We need the platform that carries a drone's batteries: eight packs, 26 kg together, each 155 x 50 mm, in two rows of four. Take the aircraft's centre as datum.

Posts with M3 threads support it at (±46, ±116) and (±130, ±116). Eight more posts only touch it from below, at (±57, ±57) and (±118, ±52). The flight controller's top is 4.5 mm under the tray, in the middle. On one long side a mast and its cable begin 130 mm from the centreline.

Straps 30 mm wide hold the packs. Sixteen panel sockets, in plus and minus pairs, go at the two ends; each has a 10 mm threaded neck and a 14 mm flange. A hard landing reaches 13 g. It works outdoors, and we build 60 a year.

At 13 g the packs press with 26 x 9.81 x 13 = 3.3 kN, and the middle must not reach the flight controller. Sixteen supports keep the spans short, so a flat 2.5 mm sheet of 7075-T6 is enough: I estimate 0.11 mm of sag per g, or 1.4 mm of the 4.5 available. This has to be tested.

The sheet is laser-cut, 330 x 244 mm, which puts its long edges 122 mm from the centreline, clear of the mast. A 200 mm wide tab at each end reaches 192 mm out and takes eight sockets beyond the packs. Their holes are 10.3 mm, and plus and minus stand 15 mm apart, so 14 mm flanges don't touch.

Four 32 x 4 mm slots take the straps outside the packs. The eight inner posts get no holes, which leaves the surface under the packs free of screw heads.

The part in CadQuery (millimetres):

```python
"""Tray."""

import cadquery as cq

CLEAR = {2.5: 2.9, 3: 3.4, 4: 4.5, 5: 5.5, 6: 6.6, 8: 8.4}
PLATE_T = 2.5
TRAY_L, TRAY_W, TRAY_TAB_X, TRAY_TAB_W = 330, 244, 192, 200
TRAY_POSTS = [(a * x, b * 116) for x in (46, 130) for a in (1, -1) for b in (1, -1)]
STRAP_X, STRAP_Y, STRAP_L, STRAP_W = 88, 114, 32, 4
JACK_X, JACK_PAIRS, JACK_PITCH = 181, (-80, -38, 38, 80), 15
JACK_NECK = 10

RED_JACKS = [(s * JACK_X, y - JACK_PITCH / 2) for s in (1, -1) for y in JACK_PAIRS]
BLACK_JACKS = [(x, y + JACK_PITCH) for x, y in RED_JACKS]

tray = (
    cq.Workplane("XY")
    .rect(TRAY_L, TRAY_W)
    .extrude(PLATE_T)
    .union(cq.Workplane("XY").rect(2 * TRAY_TAB_X, TRAY_TAB_W).extrude(PLATE_T))
    .edges("|Z")
    .fillet(6)
    .faces(">Z")
    .workplane(origin=(0, 0, PLATE_T))
    .rarray(2 * STRAP_X, 2 * STRAP_Y, 2, 2)
    .slot2D(STRAP_L, STRAP_W)
    .cutThruAll()
    .pushPoints(TRAY_POSTS)
    .hole(CLEAR[3])
    .pushPoints(RED_JACKS + BLACK_JACKS)
    .hole(JACK_NECK + 2 * 0.15)
)

result = tray
```
